Datum: axis of a robot's wrist flange; x across the gripper; mm.
- Job: stays on the wrist and carries a vacuum gripper, which must come off quickly with a hand key.
- Above: flange ISO 9409-1-40-4-M6, with four M6 threads on a 40 circle at 45°, a 25 mm centring recess and a 6 mm dowel hole at (20, 0). The wrist housing is 65 across and blocks any key from above within that circle.
- Below: a flat bar with M5 threads at (±57.5, ±10). Two 4 mm dowels at (30, 0) and (-24, 0) stand 5.5 out of it. Nothing may project below this joint.
- Load: gripper and goods at twice their weight, 216 N downwards, half at each end; also 6 N·m about x.
- At most 130 long and 12 thick, centring features apart.
- 1,200 a year.

The wrist's screws must enter from below and the gripper's from above, so each set needs its own side of one bar. I mill it from 15 mm thick 6061 flat bar: 128 × 40 × 9 mm, and 13 mm high over the pilot.

Four M6 heads sink 6.2 mm into the underside, which keeps the joint flat. Their 10.4 mm counterbores reach 19.3 mm from the centre line, and this sets the 40 mm width. Four M5 heads sink into the top at the ends, outside the wrist housing, where a key reaches them.

A 24.98 mm pilot, 4 mm high, centres the bar. A 6 mm dowel, pressed in, sets its angle. Pilot and dowel hole are cut in one clamping. The gripper's own dowels slip into 4.02 mm holes; their unequal distances allow only one way round.

At the M6 screws, 108 N acts on a 43 mm lever: 4,700 N·mm. With holes and counterbores taken off, the section modulus is about 280 mm³, so bending gives 17 MPa. The twisting moment adds little.

The part in CadQuery (millimetres):

```python
"""Upper adapter."""

from math import cos, radians, sin
import cadquery as cq

CLEAR = {2: 2.2, 2.5: 2.8, 3: 3.2, 4: 4.5, 5: 5.5, 6: 6.6}
COUNTERBORE = {4: (7.5, 4.2), 5: (9.5, 5.2), 6: (10.4, 6.2)}
DOWEL_D, DOWEL_FIT = 4, 0.02  # ISO 2338 m6
EDGE_BREAK = 0.5
ADAPTER_L, ADAPTER_T = 128, 9
ADAPTER_W = 40
JOIN_SCREWS = [(sx * 57.5, sy * 10) for sx in (-1, 1) for sy in (-1, 1)]
DOWELS = [(30, 0), (-24, 0)]
FLANGE_CIRCLE = 40
FLANGE_PILOT = 24.98
FLANGE_PILOT_H = 4
FLANGE_PIN = 6
FLANGE_SCREWS = [(FLANGE_CIRCLE / 2 * cos(radians(a)), FLANGE_CIRCLE / 2 * sin(radians(a))) for a in (45, 135, 225, 315)]


def adapter_bar():
    return (
        cq.Workplane("XY")
        .box(ADAPTER_L, ADAPTER_W, ADAPTER_T, centered=(True, True, False))
        .edges("|Z")
        .chamfer(EDGE_BREAK)
        .faces("<Z or >Z")
        .edges()
        .chamfer(EDGE_BREAK)
    )


bar = (
    adapter_bar()
    .faces(">Z")
    .workplane(origin=(0, 0, 0))
    .tag("top")
    .circle(FLANGE_PILOT / 2)
    .extrude(FLANGE_PILOT_H)
    .faces(">Z")
    .edges()
    .chamfer(EDGE_BREAK)
)
bar = (
    bar.workplaneFromTagged("top")
    .pushPoints(JOIN_SCREWS)
    .cboreHole(CLEAR[5], *COUNTERBORE[5])
)
bar = (
    bar.faces("<Z")
    .workplane(origin=(0, 0, 0))
    .pushPoints(FLANGE_SCREWS)
    .cboreHole(CLEAR[6], *COUNTERBORE[6])
)
bar = (
    bar.workplaneFromTagged("top")
    .pushPoints(DOWELS)
    .hole(DOWEL_D + DOWEL_FIT)
)
bar = (
    bar.workplaneFromTagged("top")
    .pushPoints([(FLANGE_CIRCLE / 2, 0)])
    .hole(FLANGE_PIN - DOWEL_FIT)
)

result = bar
```
